Where an arm of a spraying drone meets the airframe, its cables pass from a cast metal beam into the arm's tube, and vibration would chafe them on the casting's edge. The tube has a bore of 47 mm and butts against the beam's face; the opening behind that face is clear for 28 by 37.5 mm along the tube's axis, with corners of about 6 mm, through a wall 9.5 mm thick. Two 7 mm leads and a 4 mm cable pass on every arm, and on some a 13 mm hose; together they take a height of 34 mm. Make 20,000 a year of the part that protects them, to be fitted before the tube meets the beam.

The cables need a soft lining that can't creep out of the opening. EPDM stands weather and vibration, and pressing it in a mould gives a round head and an oblong sleeve in one piece.

The head is 48.4 mm across and 5 mm long. In the 47 mm bore it is squeezed by 0.7 mm all round, which keeps it from creeping up the tube; the beam's face stops it the other way. The sleeve, 26 by 37 mm outside, slips through the opening with about 1 mm a side in width and 0.25 in height. At 15 mm long it reaches 5.5 mm past the wall, so the far edge is covered too.

The wall is only 1.5 mm, because the lines already fill the height: it leaves a passage of 23 by 34 mm. Corners of 8 mm outside clear those of the casting.

CAD program (FreeCAD, mm):

```python
"""Root grommet."""

import FreeCAD as App
import Part
from FreeCAD import Vector

TUBE_D, TUBE_WALL = 50, 1.5
HARNESS_BUSH_D = TUBE_D - 2 * TUBE_WALL + 1.4
GROMMET = (26, 37, 15)


def rounded_block(w, h, r, start, end):
    """Block along x from start to end, w wide in y and h high in z, with its long edges rounded."""
    box = Part.makeBox(end - start, w, h, Vector(start, -w / 2, -h / 2))
    return box.makeFillet(r, [e for e in box.Edges if e.BoundBox.XLength > 1])


w, h, length = GROMMET
flange = Part.makeCylinder(HARNESS_BUSH_D / 2, 5, Vector(0, 0, 0), Vector(1, 0, 0))
p = flange.fuse(rounded_block(w, h, 8, -length, 0))
p = p.cut(rounded_block(w - 3, h - 3, 6.5, -length, 5))

result = p.removeSplitter()
Part.show(result)
```
